The back of a robot hand meets shelves and door frames, and this shell takes the scrapes. Datum: z from the wrist's end face, x across, y out of the palm, so the back is at minus y.

Under it lie four 12 mm motors, near x = ±10 and ±29, which reach y = -15.4 at z = 83. Above them turn their worms, of which the inner two reach y = -13.9 at z = 98, in metal boxes that reach y = -15.1 at z = 90 and y = -13.5 at z = 101.5. The fingers hinge at (x, y, z) = (-29.6, -1.0, 94.4), (-10, -3.4, 98.5), (10, -3.4, 97.5) and (29.4, -1.2, 92.2), in ears of 4.9 mm radius. A circuit board's plugged leads reach y = -15.4 at z = 20 to 43. Three M2 x 20 screws come from the palm side; their posts end at y = -9.6, at (x, z) = (-18.5, 77.5), (18.3, 76) and (0, 48.5). A button ring 16.9 mm across sits at x = 0, z = 28.7, its face at y = -19.7.

A plastic rim is bonded round the edge, 1.3 mm wide round the knuckles and broader down the sides, where it meets the shell between y = -5 and -14. It dips between the knuckles to z = 90.6, 92.5 and 88.2, at x = -20.3, -0.1 and 20.3. The shell comes off for repairs. 1,500 a year, indoors.

Scrapes and repeated removal speak for metal with real threads, so I mill the shell from 6061, then blast it satin and anodise it. The wall is 1.2 mm.

The motors and their worm boxes set the height. Over the inner two motors, at z = 83, the skin lies at y = -17.8, which leaves about 1.2 mm between motor and wall. Over their worms it is tighter: at z = 98 the skin lies at y = -15.5, which leaves about 0.4 mm. Over the upper ends of the worm boxes, at z = 101.5, it lies at y = -15.0, which leaves about 0.3 mm, so the wall must not grow inward over any of the four boxes. Four ridges follow the motors, and the flutes between them sink up to 1.2 mm, where nothing is in the way. Between the knuckles the back dives deeper, down to the rim.

No screw shows outside. Three tapered bosses grow from the skin to the posts at y = -9.6, each with 4.5 mm of M2 thread in a blind hole. The middle boss stands above the shell's edge, so the outline is extended round it.

The wrist end is open and would be springy, so a lip is left across it. The edge keeps 0.15 mm from the rim for glue, and 0.38 mm where it ends under the fingers. A 17 mm hole takes the button's ring.

The part in FreeCAD (millimetres):

```python
"""Back shell."""

import math
import FreeCAD as App
import Part
from FreeCAD import Vector

PALM_ROWS = [
    (11.5, 17.3, 19.2, 2.0, 2.0, 0.00),
    (13.5, 19.7, 19.7, 2.0, 2.0, 0.00),
    (15.0, 21.5, 19.8, 2.1, 2.1, 0.00),
    (18.0, 24.4, 19.8, 2.3, 2.4, 0.00),
    (21.0, 26.2, 19.8, 2.5, 2.9, 0.00),
    (27.0, 28.8, 19.7, 2.9, 3.7, 0.01),
    (33.0, 30.5, 19.7, 3.2, 4.3, 0.02),
    (42.0, 32.2, 19.6, 3.4, 4.8, 0.03),
    (53.0, 33.6, 19.4, 3.6, 5.2, 0.05),
    (65.0, 34.8, 19.0, 4.2, 5.6, 0.08),
    (76.0, 36.0, 18.5, 5.6, 6.0, 0.11),
    (85.0, 36.8, 17.8, 6.0, 6.0, 0.14),
    (93.0, 37.4, 16.6, 6.0, 6.0, 0.19),
    (107.5, 38.0, 14.3, 6.0, 6.0, 0.23),
]
PALM_STEP = 2  # between the sections of the skin
SHELL_WALL = 1.2
DRAFT = 1.5
SEAM = 0.15  # the glue line between the shell and its rim; 2.5 times as wide under the fingers
RIM = 1.3  # width of the dark rim round the knuckles
FLUTE_ROWS = [(11.5, 7.5, 18, 0), (26, 8, 19, 0), (42, 9, 22, 0.7), (60, 9.8, 25.5, 1.2), (80, 10.3, 29, 1.2), (94, 10.5, 30.5, 0.3), (107.5, 10.6, 31.5, 0)]
NOTCHES = [(-20.3, 90.6, 2.6, -3, 100.2, 103.6), (-0.1, 92.5, 2.3, 0, 103.6, 102.8), (20.3, 88.2, 2.3, 3.5, 102.4, 98.2)]
LOBE_R = 3.2
DIMPLE_DEPTH, DIMPLE_WIDTH = 7.5, 3.7  # the back dives into each notch
SHELL_EDGE = [(15.5, -24, -24), (15.52, -20, -20), (15.56, -17, -17), (16, -14.6, -14), (17.5, -13.0, -10.6), (22, -12.6, -7.2), (31, -13.4, -6.5),
              (45, -13.9, -6.5), (60, -13.3, -6.5), (72, -10.4, -6.3), (82, -6.4, -6), (94, -5.4, -5.4), (110, -5.4, -5.4)]
SHELL_EDGE_X = 29
BUTTON_Z = 28.7
BUTTON_D = 17
FINGERS = {
    "Index": ((-29.6, -1.0, 94.4), -7.1, -9, 11.5),
    "Middle": ((-10.0, -3.4, 98.5), -2.5, -3, 10),
    "Ring": ((10.0, -3.4, 97.5), 2.5, 3, 11),
    "Little": ((29.4, -1.2, 92.2), 7.5, 9.5, 12),
}
ROOT_EAR_R = 4.9
ROOT_SLOPE, ROOT_FILLET = 20, 3.1  # of the first segment's edge, where it meets the shell's lobe
KNUCKLE_GAP = 0.25
SHELL_SCREWS, SHELL_BOSS_Y = [(-18.5, 77.5), (18.3, 76), (0, 48.5)], -9.6  # x, z of the screws; y where their posts end
DRILL_POINT = 0.3  # of its diameter
LOFT_DEGREE = 8


def polar(radius, angle):
    """(y, z) of a point in a limb's side view; the angle runs from Z toward Y."""
    return radius * math.sin(math.radians(angle)), radius * math.cos(math.radians(angle))


def between(rows, s):
    """The row at s, on curves that pass through the given rows and never overshoot them."""
    rates = [[(v - u) / (b[0] - a[0]) for u, v in zip(a, b)] for a, b in zip(rows, rows[1:])]
    slopes = [rates[0], *([2 * p * q / (p + q) if p * q > 0 else 0 for p, q in zip(a, b)] for a, b in zip(rates, rates[1:])), rates[-1]]
    k = min(max(sum(r[0] <= s for r in rows) - 1, 0), len(rows) - 2)
    h = rows[k + 1][0] - rows[k][0]
    t = (s - rows[k][0]) / h
    return [(1 + 2 * t) * (1 - t) ** 2 * a + t * (1 - t) ** 2 * h * p + t * t * (3 - 2 * t) * b + t * t * (t - 1) * h * q
            for a, b, p, q in zip(rows[k], rows[k + 1], slopes[k], slopes[k + 1])]


def oval(turn, fullness):
    """A point on a unit superellipse: fullness 2 is a circle, 6 nearly a square."""
    c, s = math.cos(turn), math.sin(turn)
    r = (abs(c) ** fullness + abs(s) ** fullness) ** (-1 / fullness)
    return r * c, r * s


def run_along(points):
    """The distance run at each point of a line of points."""
    run = [0.0]
    for a, b in zip(points, points[1:]):
        run.append(run[-1] + math.dist(a, b))
    return run


def spaced(points, count):
    """count + 1 points at even steps along a fine line of points."""
    run = run_along(points)
    spots = []
    i = 0
    for k in range(count):
        s = run[-1] * k / count
        while run[i + 1] <= s:
            i += 1
        t = (s - run[i]) / (run[i + 1] - run[i])
        spots.append(tuple(u + (v - u) * t for u, v in zip(points[i], points[i + 1])))
    return spots + [points[-1]]


def spline(points, parameters):
    """An edge through the points, which it passes at the parameters."""
    curve = Part.BSplineCurve()
    curve.interpolate(Points=points, Parameters=[float(p) for p in parameters])
    return curve.toShape()


def line(a, b):
    return Part.LineSegment(a, b).toShape()


def arch(points):
    """A smooth section that a straight line closes."""
    return Part.Wire([spline(points, range(len(points))), line(points[-1], points[0])])


def back_relief(x, z):
    """How far the flutes and the dimples at the notches lie under the plain back."""
    _, inner, outer, depth = between(FLUTE_ROWS, z)
    a = abs(x)
    phase = 0.5 + a / (2 * inner) if a < inner else min((a - inner) / (outer - inner), 1)
    flute = depth * (math.hypot(math.sin(math.pi * phase), 0.22) - 0.22) / 0.8
    dimples = 0
    for nx, nz, radius, lean, *_ in NOTCHES:
        up = z - nz - radius
        away = math.hypot(x - nx - max(up, 0) * math.tan(math.radians(lean)), min(up, 0) * 0.72)
        dimples += DIMPLE_DEPTH * math.exp(-(away / DIMPLE_WIDTH) ** 2)
    return flute + dimples


def palm_grid():
    """The sections of the back as points, from the little finger's side to the thumb's."""
    grid = []
    for k in range(round((PALM_ROWS[-1][0] - PALM_ROWS[0][0]) / PALM_STEP) + 1):
        z, half, high, n_thumb, n_little, bow = between(PALM_ROWS, PALM_ROWS[0][0] + k * PALM_STEP)
        fine = []
        for i in range(301):
            u, v = oval(i * math.pi / 300, n_little if i < 150 else n_thumb)
            y = high * v * (1 - bow * u * u) - back_relief(half * u, z) * v * v
            fine.append(((half - y * math.tan(math.radians(DRAFT))) * u, -y if 0 < i < 300 else 0, z))
        grid.append([Vector(*p) for p in spaced(fine, 64)])
    return grid


def palm_points(wall):
    """The sections of the back, moved in by the wall."""
    grid, moved = palm_grid(), []
    for k, row in enumerate(grid):
        points = []
        for i, point in enumerate(row):
            across = row[min(i + 1, len(row) - 1)] - row[max(i - 1, 0)]
            along = grid[min(k + 1, len(grid) - 1)][i] - grid[max(k - 1, 0)][i]
            normal = along.cross(across)
            normal.normalize()
            points.append(point - Vector(normal.x, normal.y, 0) * (wall / (1 - normal.z ** 2)))
        moved.append(points)
    return moved


def palm_half(wall=0.0):
    """The solid under the back's skin; with a wall, the room inside it, which runs 1 past the parting."""
    past = 1 if wall else 0
    sections = [arch([Vector(r[0].x, past, r[0].z), *r[1:-1], Vector(r[-1].x, past, r[-1].z)]) for r in palm_points(wall)]
    return Part.makeLoft(sections, True, False, False, LOFT_DEGREE)


def tapped_hole(at, along, d, depth, tap, tap_depth):
    """A drilled and tapped hole: d is the drill, depth that of its point."""
    straight = depth - DRILL_POINT * d
    thread = Part.makeCylinder(tap / 2, tap_depth, at, along)
    bore = Part.makeCylinder(d / 2, straight, at, along)
    point = Part.makeCone(d / 2, 0, DRILL_POINT * d, at + along * straight, along)
    return thread.multiFuse([bore, point]).removeSplitter()


def segment_at(name):
    centre, fan, roll, bend = FINGERS[name]
    turn = App.Rotation(Vector(0, 1, 0), fan) * App.Rotation(Vector(0, 0, 1), roll) * App.Rotation(Vector(1, 0, 0), -bend)
    return App.Placement(Vector(*centre), turn)


def finger_way(name, gap):
    """The room that a finger sweeps, widened by gap."""
    r = ROOT_EAR_R + gap

    def at(y, z):
        return Vector(-10, y, z)

    fillet_centre = Vector(0, -ROOT_EAR_R - ROOT_FILLET, 0)
    fillet_middle = fillet_centre + at(*polar(ROOT_FILLET - gap, (90 + ROOT_SLOPE) / 2))
    fillet_end = fillet_centre + at(*polar(ROOT_FILLET - gap, ROOT_SLOPE))
    slope = math.radians(180 - ROOT_SLOPE)
    back = fillet_end + Vector(0, math.cos(slope), math.sin(slope)) * 14
    corners = [at(0, -r), at(14, -r - 2), at(14, 20), at(back.y, 20), back, fillet_end]
    outline = Part.Wire([
        Part.Arc(at(-r, 0), at(*polar(r, 225)), at(0, -r)).toShape(),
        *[line(a, b) for a, b in zip(corners, corners[1:])],
        Part.Arc(fillet_end, fillet_middle, at(-r, 0)).toShape(),
    ])
    room = Part.Face(outline).extrude(Vector(20, 0, 0))
    return room.transformed(segment_at(name).toMatrix())


def notch(x, z, radius, lean, left, right, gap):
    """The gap between two knuckles, widened by gap; it opens toward the back by 1 degree a side, and its lobes' corners are round."""
    sections = []
    for y in (-26, 3):
        place = App.Placement(Vector(x, y, z + radius), App.Rotation(Vector(0, 1, 0), lean))

        def at(u, v):
            return place.multVec(Vector(u, 0, v))

        r = radius + gap + (-y - 8) * math.tan(math.radians(1))
        sides = []
        for side, top in ((-1, left), (1, right)):
            up = top - z - radius - LOBE_R
            wide = r + up * 0.05
            corner = [(side * (wide + LOBE_R * (1 - math.cos(a))), up + LOBE_R * math.sin(a)) for a in (0, 0.75, 1.5)]
            sides.append([
                line(at(side * r, 0), at(*corner[0])),
                Part.Arc(*[at(*c) for c in corner]).toShape(),
                line(at(*corner[-1]), at(corner[-1][0], 24)),
                line(at(corner[-1][0], 24), at(0, 26)),
            ])
        bottom = Part.Arc(at(-r, 0), at(0, -r), at(r, 0)).toShape()
        sections.append(Part.Wire(sides[0][::-1] + [bottom] + sides[1]))
    return Part.makeLoft(sections, True, True)


def shell_window(gap):
    """All that lies within the shell's edge, less gap."""
    steps = run_along([row[:2] for row in SHELL_EDGE])
    sections = []
    for x in (-45, 45):
        share = (1 + x / SHELL_EDGE_X) / 2
        edge = [Vector(x, left + (right - left) * share - gap, z + gap) for z, left, right in SHELL_EDGE]
        corners = [edge[-1], Vector(x, -30, edge[-1].z), Vector(x, -30, edge[0].z - 0.1), edge[0]]
        sections.append(Part.Wire([spline(edge, steps), *[line(a, b) for a, b in zip(corners, corners[1:])]]))
    window = Part.makeLoft(sections, True, True)
    for n in NOTCHES:
        window = window.cut(notch(*n, RIM + gap))
    for name in FINGERS:
        window = window.cut(finger_way(name, KNUCKLE_GAP + RIM + 2.5 * gap))
    return window


BACKWARD = Vector(0, -1, 0)

room = palm_half(SHELL_WALL)
room = room.cut(Part.makeBox(120, 13.7, SHELL_EDGE[0][0] + SHELL_WALL, Vector(-60, -30, 0)))  # a lip stiffens the wrist end
for x, z in SHELL_SCREWS:
    room = room.cut(Part.makeCone(2.2, 4.8, 12, Vector(x, SHELL_BOSS_Y, z), BACKWARD))  # screw bosses

x, z = SHELL_SCREWS[2]
middle_boss = Part.makeBox(8, SHELL_BOSS_Y + 1 + 14, 8, Vector(x - 4, -14, z - 4))
shell = palm_half().common(shell_window(SEAM).fuse(middle_boss))  # the middle boss stands above the edge
shell = shell.cut(room)
shell = shell.cut(Part.makeCylinder(BUTTON_D / 2, 10, Vector(0, -14, BUTTON_Z), BACKWARD))
for x, z in SHELL_SCREWS:
    shell = shell.cut(tapped_hole(Vector(x, SHELL_BOSS_Y, z), BACKWARD, 1.6, 5.7, tap=2, tap_depth=4.5))

result = shell.removeSplitter()
Part.show(result)
```
